The coil of this 12 V solenoid sits inside a steel shell that must stay off the circuit. A separate barrier goes between the two before the unit is potted.

- The taped coil is 42.2 mm across; the bobbin's two flanges are 42.3 mm.
- Measured from the rear cover's inner face, the flanges' outer sides lie at 4.4 and 49.8 mm.
- The shell's bore is 43 mm, and epoxy must still flow between barrier and shell to carry heat out.
- The coil's ends leave through the rear flange on one side, the leads' side.
- 12 V nominal, 14.4 V while charging; coil up to 155 °C.
- No load once potted.
- 20,000 a year.

There is only 0.35 mm a side between flanges and shell, and resin needs part of it. That rules out a moulded tube and points to film. At 0.125 mm it brings the coil to 42.55 mm and leaves 0.22 mm a side for the epoxy.

The film is polyester, cut as a plain strip on a steel-rule die and rolled hot so that it keeps its curl. It has to be a grade rated for 155 °C, which ordinary PET film is not.

The strip is 45.4 mm wide, so it covers both flanges to their outer sides. Rolled up, its ends stop 0.6 mm apart; an overlap would double the film and take up half the resin's gap. The seam lies opposite the leads, away from the coil's ends, and there the coil's own tape and the epoxy do the insulating.

The part in build123d (millimetres):

```python
"""Insulating sleeve. A sheet of film rolled round the coil, from flange to flange.

z = 0 is the rear flange's outer side, 4.4 mm in front of the rear cover's inner face; the leads are on the +y side.
front_in, bobbin_end, winding_at and bay_end count from the shell's rear face, 5 mm behind the cover's inner face.
"""

from build123d import *

body_len = 60
front_in = 55
flange_d = 42.3
bobbin_play = 0.2
flange_t = 1.2
winding_len = 43
film_t = 0.125
film_gap = 0.6
film_d = flange_d + 2 * film_t
bobbin_end = front_in - bobbin_play
winding_at = bobbin_end - flange_t - winding_len
bay_end = winding_at - flange_t
BASE = (Align.CENTER, Align.CENTER, Align.MIN)


def ring(inner_r, outer_r, length):
    with BuildPart() as part:
        Cylinder(outer_r, length, align=BASE)
        Cylinder(inner_r, length, align=BASE, mode=Mode.SUBTRACT)
    return part.part


with BuildPart() as sleeve:
    add(ring(film_d / 2 - film_t, film_d / 2, bobbin_end - bay_end))
    Box(film_gap, film_d, body_len, align=(Align.CENTER, Align.MAX, Align.MIN), mode=Mode.SUBTRACT)

result = sleeve.part
```
